- Holds one end of a toothed belt and moves along it to set the tension.
- Datum: the seat it slides on, and the middle of its travel; x along the belt.
- Belt: 25 mm wide, 5 mm pitch, round teeth 2.1 mm high and 2.9 mm wide at the root. Its toothed side faces down, 13 mm above the seat.
- A 7 mm clamp plate covers the belt, held by four M4 screws at x = ±10, y = ±17.5 mm.
- Two fixed M4 screws rise from the seat at x = 0, y = ±17.5, through this part and the plate.
- An M6 screw pulls it along x, 5.3 mm above the seat.
- Take-up: 6 mm. Belt pull: up to 1,200 N.
- 1,600 a year.

The belt's teeth should carry the pull, not friction, so the block's top has six matching grooves, 3 mm wide and 2.4 mm deep. Each takes 200 N. The 2 mm ribs between them bend with only about 14 MPa, so 6061-T6 is strong enough, and it mills quickly. The grooves are 28 mm long: the cutter's round ends fall outside the 25 mm belt.

The block is 32 × 42 × 13 mm. Two slots, 10.5 × 4.5 mm, let it travel 6 mm past the fixed screws, which then clamp it down. Four M4 threads beside the belt hold the clamp plate.

The pulling screw enters one end. Its M6 thread is 22 mm deep, so that it can still run in over the whole take-up. At 5.3 mm height it lies midway between the seat and the groove floors, with 2.3 mm of metal on either side.

The model, in FreeCAD:

```python
"""Belt tensioner. The draw screw pulls it along its slots, then two screws clamp it down."""

import math
import FreeCAD as App
import Part
from FreeCAD import Vector

X, Y, Z = Vector(1, 0, 0), Vector(0, 1, 0), Vector(0, 0, 1)
THREAD_PITCH = {3: 0.5, 4: 0.7, 5: 0.8, 6: 1, 8: 1.25, 12: 1.75}  # ISO 261
CLEARANCE = {3: 3.4, 4: 4.5, 5: 5.5, 6: 6.6, 8: 9, 12: 13.5, 16: 17.5}  # ISO 273, medium
DRILL_POINT = 140
BELT_PITCH = 5
BELT_W = 25
ANCHOR_L = 32
ANCHOR_W = 42
ANCHOR_T = 13
ANCHOR_TEETH = 6
GROOVE_W, GROOVE_DEEP = 3, 2.4
ANCHOR_HOLES = ((-10, 10), (-17.5, 17.5))
DRAW_H = 5.3
TAKE_UP = 6


def slot(x, y, span, length, width, way=X):
    """A slot along a way in x, y, over a span of z."""
    middle = Vector(x, y, span[0])
    along = way * ((length - width) / 2)
    end = way * (length / 2)
    side = Z.cross(way) * (width / 2)
    a, b = middle - along - side, middle + along - side
    c, d = middle + along + side, middle - along + side
    wire = Part.Wire([
        Part.LineSegment(a, b).toShape(),
        Part.Arc(b, middle + end, c).toShape(),
        Part.LineSegment(c, d).toShape(),
        Part.Arc(d, middle - end, a).toShape(),
    ])
    return Part.Face(wire).extrude(Z * (span[1] - span[0]))


def drill(d, depth, origin, way):
    """A blind hole from its origin along a way, which ends in the drill's point."""
    point = d / 2 / math.tan(math.radians(DRILL_POINT / 2))
    hole = Part.makeCylinder(d / 2, depth, origin, way)
    return hole.fuse(Part.makeCone(d / 2, 0, point, origin + way * depth, way))


def tap(d, depth, origin, way):
    """A blind thread, with the core hole three pitches deeper."""
    core = drill(round(d - THREAD_PITCH[d], 1), depth + 3 * THREAD_PITCH[d], origin, way)
    return core.fuse(Part.makeCylinder(d / 2, depth, origin, way))


def toothed_block(length=ANCHOR_L, teeth=ANCHOR_TEETH):
    block = Part.makeBox(length, ANCHOR_W, ANCHOR_T, Vector(-length / 2, -ANCHOR_W / 2, 0))
    grooves = [BELT_PITCH * (k - (teeth - 1) / 2) for k in range(teeth)]
    span = (ANCHOR_T - GROOVE_DEEP, ANCHOR_T)
    return block.cut([slot(x, 0, span, BELT_W + GROOVE_W, GROOVE_W, Y) for x in grooves])


def take_up_slots(high):
    return [slot(0, y, (0, high), CLEARANCE[4] + TAKE_UP, CLEARANCE[4]) for y in ANCHOR_HOLES[1]]


tensioner = toothed_block()
tensioner = tensioner.cut([
    Part.makeCylinder(4 / 2, ANCHOR_T, Vector(x, y, 0))
    for x in ANCHOR_HOLES[0] for y in ANCHOR_HOLES[1]
])
tensioner = tensioner.cut(take_up_slots(ANCHOR_T))
tensioner = tensioner.cut(tap(6, 22, Vector(-ANCHOR_L / 2, 0, DRAW_H), X))

result = tensioner.removeSplitter()
Part.show(result)
```
